An air pump reverses when its diaphragm plate pushes this rod across. The rod switches signal air to the main valve. Positions are from the pump's centre plane.

- Six O-rings, 10 x 2.5 mm, sit in a fixed bore at ±7, ±21 and ±35. The five spaces between them are, in order: vent, signal, supply, signal, vent.
- At each end of its travel, one signal space must get supply air and the other must be vented.
- Travel: 9 mm to each side of the middle, stopped on metal faces at ±43.6.
- At the end of its stroke, the plate on either side comes to 56.6 mm from the centre plane.
- Each end of the rod stands in an air chamber. After a push, the chamber at the pushed end fills, and its air holds the rod over. With the air off, ring friction alone holds it.
- Supply up to 8.6 bar; moist air; some 250 strokes a minute for years.
- The rod passes in through all six rings at assembly.
- One per pump, 3,000 a year.

Two reliefs do the switching. They are 7.5 mm in diameter and centred at ±14 mm. At one end of the travel a relief lies across the ring at 21 mm and joins signal to vent; at the other it lies across the ring at 7 mm and joins signal to supply. The opposite relief does the reverse.

Each relief has an 8 mm floor and 2.5 mm ramps that rise only 1.25 mm, so the rings slide up them without being cut.

The body is 10 mm stainless 303, turned and then ground for the rings. Shoulders at ±52.6 mm seat M8 stop nuts, which give 9 mm of travel each way. One end stays without its nut until the rod is through the rings.

The rod is 128.2 mm long. The plate therefore pushes it for 16.5 of its 18 mm. Chamber air on its end, up to 78.5 x 0.86 = 68 N, moves it the last 1.5 mm.

CAD program (CadQuery, mm):

```python
"""Pilot shaft."""

import cadquery as cq

DIAPHRAGM_X = 92
STROKE = 58
PILOT_TRAVEL = 18
GASKET_GAP = 1.6
INNER_PLATE = 4
SPIGOT = 4.8  # the gap between the inner and outer plates that clamp each diaphragm
BUMPER = 3
SHOULDER_X = DIAPHRAGM_X - SPIGOT / 2 - INNER_PLATE
STOP_X = SHOULDER_X - BUMPER - STROKE / 2
BLOCK_X = 37
CHAMBER_X = BLOCK_X + GASKET_GAP
CHAMBER_FLOOR = 5
FLOOR_X = CHAMBER_X + CHAMBER_FLOOR
PILOT_D = 10
PILOT_RELIEF = 7.5
SPACER_PITCH = 14
RELIEF_X, RELIEF_FLAT, RELIEF_SLOPE = SPACER_PITCH, 4, 2  # each relief bridges one ring: its middle, half its floor, and run over rise of its ramps
RELIEF_END = RELIEF_FLAT + RELIEF_SLOPE * (PILOT_D - PILOT_RELIEF) / 2
PILOT_SPARE = 1.5  # the bumper lands this much before the pilot's nut; chamber air pushes the pilot the rest
PILOT_X, PILOT_NUT_X = STOP_X + BUMPER + PILOT_TRAVEL / 2 - PILOT_SPARE, FLOOR_X + PILOT_TRAVEL / 2


def both_ends(half):
    """A turned outline from its half above z = 0, which is listed from the end inward."""
    return half + [(r, -z) for r, z in reversed(half)]


PILOT_HALF = [(0, PILOT_X), (3, PILOT_X), (4, PILOT_X - 1), (4, PILOT_NUT_X + 2.5), (3.1, PILOT_NUT_X + 2.5), (3.1, PILOT_NUT_X), (PILOT_D / 2 - 0.5, PILOT_NUT_X),
              (PILOT_D / 2, PILOT_NUT_X - 1.5), (PILOT_D / 2, RELIEF_X + RELIEF_END), (PILOT_RELIEF / 2, RELIEF_X + RELIEF_FLAT),
              (PILOT_RELIEF / 2, RELIEF_X - RELIEF_FLAT), (PILOT_D / 2, RELIEF_X - RELIEF_END)]

result = cq.Workplane("XZ").polyline(both_ends(PILOT_HALF)).close().revolve(360, (0, 0, 0), (0, 1, 0))
```
